This is the fixed lower half of the turntable in a hand-turned model excavator. It sits on a flat steel plate with 4.2 mm square holes on a 10 mm grid, centred on the turning axis; screw heads 6.4 mm across stand on that plate at x = ±20, y = ±20 mm. An acetal disc rests on it 5 mm above the plate, on a rim from 47.2 to 49.8 mm in diameter, and has a central boss 13 mm in diameter that reaches 1.5 mm below that rim. An M4 bolt passes through the centre. Bolt and weight press the halves together with 50 N, and the arm adds a tilting moment of 0.63 N m. 10,000 a year.

Tilting decides the diameter: the wider the rim, the more moment before it lifts. The screw heads allow a radius of 25.08 mm, so I take 50 mm. The 0.08 mm left is less than the screws' play in their holes, so those four are tightened only once the ring lies between them. At a mean radius of 24.2 mm, 50 N keeps the disc from tipping up to 1.2 N m, about twice the need. The rim's far side loses its pressure at half of that, 0.6 N m, so under the full 0.63 N m it just begins to open there; 55 N would keep it shut all round.

I mould it in ABS, a different plastic from the acetal that slides on it. The rim's 200 mm² carry only 0.25 MPa on average, and about 0.5 MPa on the side to which the arm tilts the disc.

The floor is 2.2 mm thick. A screw head on it ends at 4.4 mm, below the sliding face. Two holes at x = ±20 take the fixing screws; more holes follow the grid.

A 13.3 mm socket centres the disc's boss. Its wall stops 0.2 mm below the rim, and the seat inside lies 0.4 mm clear of the boss, so only the rims press on each other. All walls have at least 1° of draft and rise one way from the floor; only the holes, the seat's bore among them, are straight, and at no more than 3.1 mm long they still slip off their core pins.

CAD program (OpenSCAD, mm):

```openscad
// Slew ring.

$fn = 128;

PITCH = 10;
GAP = 0.2;  // from the top of the socket's wall up to the rim's
BORE = 4.3;
RUNNING = 0.3;  // play of a moulded bore
DRAFT = 1;
WALL = 1.5;
ROOT_R = 0.4;
SLEW_D = 50;
SLEW_H = 5;
SLEW_FLOOR = 2.2;
SLEW_SCREW_R = 2 * PITCH;
SLEW_BOSS_D = 13;
SLEW_PILOT = 1.5;
SLEW_GAP = 0.4;  // between the bosses, so that the king bolt presses the rims together
eps = 0.01;

function lean(height, draft = DRAFT) = height * tan(draft);

// Rounds the inner corners, where walls and bosses rise from a floor.
module roots(r) {
    offset(r = -r, $fn = 32) offset(delta = r) children();
}

// Floor on z = 0 and the thrust rim above it, as a (radius, z) outline.
module slew_dish() {
    rim = SLEW_D / 2;
    slope = lean(SLEW_H);
    polygon([
        [BORE / 2, 0],
        [rim, 0],
        [rim - slope, SLEW_H],
        [rim - WALL + slope, SLEW_H],
        [rim - WALL, SLEW_FLOOR],
        [BORE / 2, SLEW_FLOOR]
    ]);
}

module hole() {
    translate([0, 0, -eps]) cylinder(d = BORE, h = SLEW_H + 2 * eps);
}

// Holes on the kit's grid.
module holes() {
    for (a = [0 : 90 : 270])
        rotate([0, 0, a]) translate([SLEW_SCREW_R, 0, 0]) hole();
    for (x = [-PITCH, PITCH], y = [-PITCH, PITCH])
        translate([x, y, 0]) hole();
}

socket = (SLEW_BOSS_D + RUNNING) / 2;
top = SLEW_H - GAP;
seat = SLEW_H - SLEW_PILOT - SLEW_GAP;
slope = lean(top);

difference() {
    rotate_extrude() roots(ROOT_R) union() {
        slew_dish();
        // socket's wall
        polygon([
            [socket - slope, 0],
            [socket + WALL + slope, 0],
            [socket + WALL, top],
            [socket, top]
        ]);
        // boss round the king bolt
        polygon([
            [BORE / 2, 0],
            [BORE / 2 + WALL + slope, 0],
            [BORE / 2 + WALL, seat],
            [BORE / 2, seat]
        ]);
    }
    holes();
}
```
